This shaft carries the turn of a folding door lever through the door to the customer's cam. 20,000 a year; its front end stands in rain.

Depths are from the door's outer face. In front, the lever hinges on a 4 mm cross pin, 4.5 in front, in a pocket 12 mm wide. A torsion spring 9.7 mm in diameter and 7.05 long sits round the pin; one 1.3 mm leg points straight back, 2.9 aside and 4.2 above the axis, to 3.5 behind. The lever's heel must stop on the shaft 1 behind.

The shaft turns 90 degrees in a 15 mm bore, from 4 to 16 behind, with a shoulder facing forward at 3 in a well of 19.6 mm diameter. Seal it there with an O-ring 12.5 x 1.5. At the rear a washer butts at 13.2, and the cam seats on that washer at 18, on an 8 x 8 square with an M6 screw. Torque is 12 N m.

Fork, flange and square on one axis would mean a lot of milling, so I have the blank metal injection moulded in 42CrMo4. Only journal, groove and thread are cut, in one chucking. It is then toughened, zinc plated and passivated against the rain.

The fork's gap is 7.2 mm for the spring, and its cheeks are about 2.1 mm thick. At 12 N m each takes 12 / 0.0094 = 1.28 kN. Acting 5.5 mm above the root, that gives about 220 MPa, well within toughened steel.

The 19.2 mm flange bears on the bore's shoulder and stops the lever's heel. A blind hole of 1.7 mm takes the spring's leg. Fully round, it would reach 3.72 mm aside, 0.12 mm under the foot of one cheek, and its core pin couldn't be drawn. So the hole has a flat on that side, in line with the cheek's inner face: 3.6 mm from the axis at the mouth and 3.56 at the leg's end. The leg reaches only 3.52. The journal is 14.88 mm, and its groove, 12.5 mm in diameter, squeezes the O-ring from 1.5 to 1.25 mm, or 17%.

The square ends 20.8 mm behind the door, so a cam or spacer 3 mm thick is clamped before the screw meets the shaft.

The model, in CadQuery:

```python
"""Spindle."""

from math import radians, tan
import cadquery as cq

SIDES = (1, -1)
DRAFT = 1
CORE_DRAFT = 2
HINGE_Z = 4.5
WELL_Z = -3
HEEL = 5.5
FORK_W = 11.4
FORK_GAP = 7.2
FORK_R = 4.5
PIN_HOLE = 4.15
FLANGE_D, FLANGE_Z, JOURNAL_D, JOURNAL_Z = 19.2, HINGE_Z - HEEL, 14.88, -13.2
RING_ID = 12.5
RING_Z = -7
RING_GROOVE = 2
SQUARE, SQUARE_D, SQUARE_Z, SQUARE_DRAFT = 8, 10.6, -20.8, 0.5  # mates with the trade's cams, 8 x 8 square with M6
CAM_TAP, CAM_DRILL = 12, 15.5
COIL_R = 4.2
COIL_PITCH = 1.35
COIL_TURNS = 4.25
LEG_HOLE_D, LEG_HOLE_Z = 1.7, -4


def turned(points):
    """A profile of (radius, z) points, revolved about the upright."""
    profile = [(0, points[0][1]), *[p for p in points if p[0]], (0, points[-1][1])]
    return cq.Workplane("XZ").polyline(profile).close().revolve(360, (0, 0, 0), (0, 1, 0))


def tapped(d, pitch, tap, drill):
    """A blind thread that runs from z = 0 down, with its drilled core and point."""
    core = (d - pitch) / 2
    return turned([(d / 2, 0), (d / 2, -tap), (core, -tap), (core, -drill), (0, -drill - core * tan(radians(20)))])


LEG_X = -COIL_PITCH * COIL_TURNS / 2


def spindle_body(journal):
    """Flange, fork and square, on a journal of (radius, z) points."""
    body = turned([(FLANGE_D / 2 - 0.1, FLANGE_Z), (FLANGE_D / 2, WELL_Z), *journal])

    square_plane = cq.Workplane("XY", origin=(0, 0, JOURNAL_Z))
    square_h = SQUARE_Z - JOURNAL_Z
    square = (
        square_plane.rect(SQUARE, SQUARE).extrude(square_h, taper=SQUARE_DRAFT)
        .intersect(square_plane.circle(SQUARE_D / 2).extrude(square_h, taper=SQUARE_DRAFT))
    )

    x0, x1 = FORK_GAP / 2, FORK_W / 2 + 0.1
    fork = (
        cq.Workplane("XY", origin=(0, 0, FLANGE_Z))
        .pushPoints([(s * (x0 + x1) / 2, 0) for s in SIDES])
        .rect(x1 - x0, 2 * (FORK_R + 0.15))
        .extrude(HINGE_Z + FORK_R - FLANGE_Z, taper=DRAFT)
        .edges("|X and >Z")
        .fillet(FORK_R - 0.3)
    )

    leg_hole = (
        cq.Workplane("XY", origin=(LEG_X, COIL_R, FLANGE_Z))
        .circle(LEG_HOLE_D / 2)
        .extrude(LEG_HOLE_Z - FLANGE_Z, taper=CORE_DRAFT)
        # a flat in line with the cheek's inner face, so that the core pin can be drawn
        .intersect(cq.Workplane("XY", origin=(0, 0, FLANGE_Z)).rect(FORK_GAP, FLANGE_D).extrude(LEG_HOLE_Z - FLANGE_Z, taper=DRAFT))
    )
    pin_hole = cq.Workplane("YZ", origin=(0, 0, HINGE_Z)).circle(PIN_HOLE / 2).extrude(FORK_W, both=True)

    return body.union(square).union(fork).cut(leg_hole).cut(pin_hole)


r, groove = JOURNAL_D / 2, [RING_Z + s * RING_GROOVE / 2 for s in SIDES]
spindle = spindle_body([
    (r, WELL_Z),
    (r, groove[0]),
    (RING_ID / 2, groove[0]),
    (RING_ID / 2, groove[1]),
    (r, groove[1]),
    (r, JOURNAL_Z + 0.6),
    (r - 0.3, JOURNAL_Z),
])
cam_screw = tapped(6, 1, CAM_TAP, CAM_DRILL).rotate((0, 0, 0), (1, 0, 0), 180).translate((0, 0, SQUARE_Z))

result = spindle.cut(cam_screw)
```
